This is the left-hand base member of a feeder trolley. It carries two swivel castors below and the trolley's side frame above, and up to 1,050 N can act midway between the castors. Take the rear castor's pivot as zero, y forward and x outward. The second pivot is at y = 635. Each castor trails its wheel by 38 mm and has a 70 x 95 mm plate with M8 holes at 45 mm across and 75 mm along, and its brake pedal sweeps a 130 mm radius from 26 mm below the plate's mounting face. A 35 mm wide rail lies on top along x = 55.5, held by M6 screws at y = -65, 135, 365 and 595. Two 40 mm wide steel cross members are welded on top at y = 560 and 635, coming from the inner side. The trolley is used indoors; 150 are needed a year.

With the two wheels trailing away from each other the member spans 711 mm, so 1,050 N at the middle gives 187 N m. It is welded, so I take S235 sheet, 5 mm thick, laser-cut and bent. Left flat at 155 mm wide it would see about 289 MPa and yield. Bent into a channel, flanges down, it sees about 90 MPa.

The flanges are 28 mm deep overall and end 23 mm below the castor face, which leaves 3 mm over the sweeping pedals. Between the bends the web is flat for 135 mm. That takes the castor plates and the rail side by side, with no hole near a bend.

The castor holes are 9 mm and the rail holes 6.6 mm, all cut in the flat. At the rear the web alone runs 20 mm past the flanges, with its corners cut off. Powder coat follows the welding, with bare pads left where the castors must conduct.

The model, in OpenSCAD:

```openscad
// Left channel. Here x runs inward from the middle of its width, and z up from
// the web's top face; the rear castor's pivot is at x = 12, y = -195.

$fn = 96;

SIDES = [-1, 1];
CLEAR_6 = 6.6;
CLEAR_8 = 9;
CASTOR_X = 242;
REAR_Y = -195;
FRONT_Y = 440;
CASTOR_HOLES = [for (a = SIDES, b = SIDES) [a * 22.5, b * 37.5]];
CHANNEL_X = 254;
CHANNEL_W = 155;
CHANNEL_H = 28;
CHANNEL_T = 5;
CHANNEL_Y = [-272, 495];
TOE = 20;
BAY = 315;  // half the width between the side plates
RUNNER_W = 35;
RUNNER_X = BAY - RUNNER_W / 2;
BASE_SCREW_Y = [-260, -60, 170, 400];

side = -1;
flat = CHANNEL_W - 4 * CHANNEL_T;
toe_chamfer = 10;
eps = 0.01;

// Holes down through the web.
module drill(places, d, depth) {
    for (p = places)
        translate([p[0], p[1], -depth - eps])
            cylinder(d = d, h = depth + 2 * eps);
}

// A rectangle between two heights, with its top corners rounded.
module arch(width, bottom, top, r) {
    hull() {
        for (s = SIDES)
            translate([s * (width / 2 - r), top - r])
                circle(r);
        translate([-width / 2, bottom])
            square([width, 1]);
    }
}

// Sheet bent to a U that opens downwards, at an inside radius of t.
module fold(width, h, t, limits) {
    translate([0, limits[1], 0])
        rotate([90, 0, 0])
            linear_extrude(limits[1] - limits[0])
                difference() {
                    arch(width, -h, 0, 2 * t);
                    arch(width - 2 * t, -h - eps, -t, t);
                }
}

module toe() {
    y = CHANNEL_Y[0] - TOE;
    translate([0, 0, -CHANNEL_T])
        linear_extrude(CHANNEL_T)
            polygon([
                [-flat / 2 + toe_chamfer, y],
                [flat / 2 - toe_chamfer, y],
                [flat / 2, y + toe_chamfer],
                [flat / 2, CHANNEL_Y[0] + eps],
                [-flat / 2, CHANNEL_Y[0] + eps],
                [-flat / 2, y + toe_chamfer]
            ]);
}

difference() {
    union() {
        fold(CHANNEL_W, CHANNEL_H, CHANNEL_T, CHANNEL_Y);
        toe();
    }
    drill([for (y = [REAR_Y, FRONT_Y], c = CASTOR_HOLES)
              [side * (CASTOR_X - CHANNEL_X) + c[0], y + c[1]]],
          CLEAR_8, CHANNEL_T);
    drill([for (y = BASE_SCREW_Y) [side * (RUNNER_X - CHANNEL_X), y]],
          CLEAR_6, CHANNEL_T);
}
```
